Two of these hang a castor beam on a fixed 30 mm pin, so that both front castors of a 1,217 kg laden robot carry alike. The pin runs lengthwise, 22 mm below the underside of the 12 mm steel beam, and the two pivots sit 38 mm apart along it. Each holds a dry bush, 30 mm inside, 34 mm outside and 15 mm long. A thrust washer, 42 mm across and 2.5 mm thick, runs on the front face of the front pivot and another on the rear face of the rear one. That rear face is flush with the beam's edge, and the washer alone parts it from the steel tube that holds the pin. The beam swings 2° each way. When the robot reverses, the front pivot is pulled away from the beam with up to 12 kN, and the rear one pressed towards it with 7.5 kN. The robot's floor lies 47 mm below the pin's axis. Dust is constant. Yearly need: 2,000.

The two bores must share one axis after welding, which decides the process: a laser-cut S355 lug, 15 mm thick like the bush is long, welded to the beam and only then bored to 34 mm, both in one set-up. The program shows the finished bore; the laser cuts the hole to 30 mm, which leaves 2 mm a side to true.

The eye has a 25 mm radius, which leaves 8 mm of steel round the bore. Under the 12 kN pull, two walls of 8 × 15 mm see 50 MPa. Towards the beam only 5 mm remains, but there the beam itself backs the lug. The flanks run out tangentially to a foot 62 mm wide, which gives the weld more length than the eye's own width and keeps the pull off its ends. The weld can't run all round, because the washers reach within 1 mm of the beam (22 − 21). The front eye's front face stays bare over its middle 30 mm, and the rear eye's rear face gets no weld at all; the other faces and the ends are welded in full.

The part in FreeCAD (millimetres):

```python
"""Swing eye, drawn upside down: z runs along the bore, and the foot that meets the beam lies at y = -22."""

import FreeCAD as App
import Part
from FreeCAD import Vector
from math import acos, atan2, cos, degrees, hypot, radians, sin

LINK_T = 15
CASTER_H = 98
LUG_W = 52
EYE_R = 20
BEAM_Z = 76
BEAM_EYE_R = 25
SWING_BUSH_D = 34


def polar(r, angle):
    return r * cos(radians(angle)), r * sin(radians(angle))


def heading(a, b):
    return degrees(atan2(b[1] - a[1], b[0] - a[0]))


def lug(height, bore, thickness, r=EYE_R):
    """A lug about its hole, with its foot at height below."""
    foot = (LUG_W / 2 + r - EYE_R, -height)
    x, y = polar(r, heading((0, 0), foot) + degrees(acos(r / hypot(*foot))))
    sides = Part.makePolygon([
        Vector(-x, y, 0),
        Vector(-foot[0], -height, 0),
        Vector(foot[0], -height, 0),
        Vector(x, y, 0),
    ])
    eye = Part.Arc(Vector(x, y, 0), Vector(0, r, 0), Vector(-x, y, 0)).toShape()
    profile = Part.Face(Part.Wire(sides.Edges + [eye]))
    body = profile.extrude(Vector(0, 0, thickness))
    return body.cut(Part.makeCylinder(bore / 2, thickness + 2, Vector(0, 0, -1)))


result = lug(CASTER_H - BEAM_Z, SWING_BUSH_D, LINK_T, BEAM_EYE_R)
Part.show(result)
```
